This is the face of a shallow drawer that hangs by its sides, and no fixing may show on it. 300 a year. Heights are from its centre; depths run back from the sides' front ends.

The opening is 252 mm wide, and the table top is 43.5 above centre. Runners in the opening start 1 mm back and stand 7.3 in from each wall, so the part at full width must stay ahead of them.

The drawer's sides are 12 thick, 72 high and 222 apart inside. Each has an upright slot 4.7 wide, starting 7.4 back and 4.2 deep. A 4 mm bottom, centred 28 down, starts 7.5 back. A knob with a 9.9 x 24 spigot goes in the centre.

Allow for a 200 N tug on a stuck drawer.

A tug must not rely on glue alone, so the front hooks into the sides. Behind a 12 mm face plate, a block 222 wide fits between them. At its rear a tongue 4.5 thick runs 4 mm into each side's slot. With 100 N on each, the tongue's root sees about 0.8 MPa in bending, and nothing shows in front.

The plate is 248 x 75 mm. That leaves 2 mm at each side of the opening and 6 under the top, and covers the sides' ends. It stops at the sides' front ends, ahead of the runners.

The whole front is 24 thick, so the knob's spigot is held over its full length in a 10 mm through hole. A groove 4.5 high and 5 deep takes the bottom with some play.

It is routed from a planed oak board, with a slotting cutter for the tongues. The face edges are rounded to 3 mm.

The part in FreeCAD (millimetres):

```python
"""Drawer front. Its face on z = 0, looking up."""

import FreeCAD as App
import Part
from FreeCAD import Vector

PLAY = 0.5  # room of what slides or swings
FRONT_W = 248
FRONT_H = 75
FRONT_LIP = 12
FRONT_CORNER = 4
FRONT_EDGE = 3
FRONT_T = 24
BOX_W = 246
BOX_T = 12
BOTTOM_T, BOTTOM_Z, BOTTOM_GROOVE = 4, -28, 5
LOCK_T, LOCK_L = 4.5, 4  # a tongue at each end of the front locks into the side
KNOB_SPIGOT = (10, FRONT_T)
REBATE_D, BOX_IN = FRONT_T - FRONT_LIP, BOX_W - 2 * BOX_T


def block(w, h, t, y, z):
    """A box centred on x = 0 and on y, standing on z."""
    return Part.makeBox(w, h, t, Vector(-w / 2, y - h / 2, z))


front = block(FRONT_W, FRONT_H, FRONT_LIP, 0, -FRONT_LIP)
corners = [e for e in front.Edges if abs(e.Vertexes[0].Z - e.Vertexes[-1].Z) > 1e-6]
front = front.makeFillet(FRONT_CORNER, corners)
rim = [e for e in front.Edges if all(abs(v.Z) < 1e-6 for v in e.Vertexes)]
front = front.makeFillet(FRONT_EDGE, rim)

# between the rebates for the sides
back = block(BOX_IN, FRONT_H, REBATE_D, 0, -FRONT_T)
lock = block(BOX_IN + 2 * LOCK_L, FRONT_H, LOCK_T, 0, -FRONT_T)
front = front.fuse(back).fuse(lock).removeSplitter()

groove = block(FRONT_W, BOTTOM_T + PLAY, BOTTOM_GROOVE, BOTTOM_Z, -FRONT_T)
front = front.cut(groove)

spigot_hole = Part.makeCylinder(KNOB_SPIGOT[0] / 2, KNOB_SPIGOT[1], Vector(0, 0, -FRONT_T))
result = front.cut(spigot_hole).removeSplitter()
Part.show(result)
```
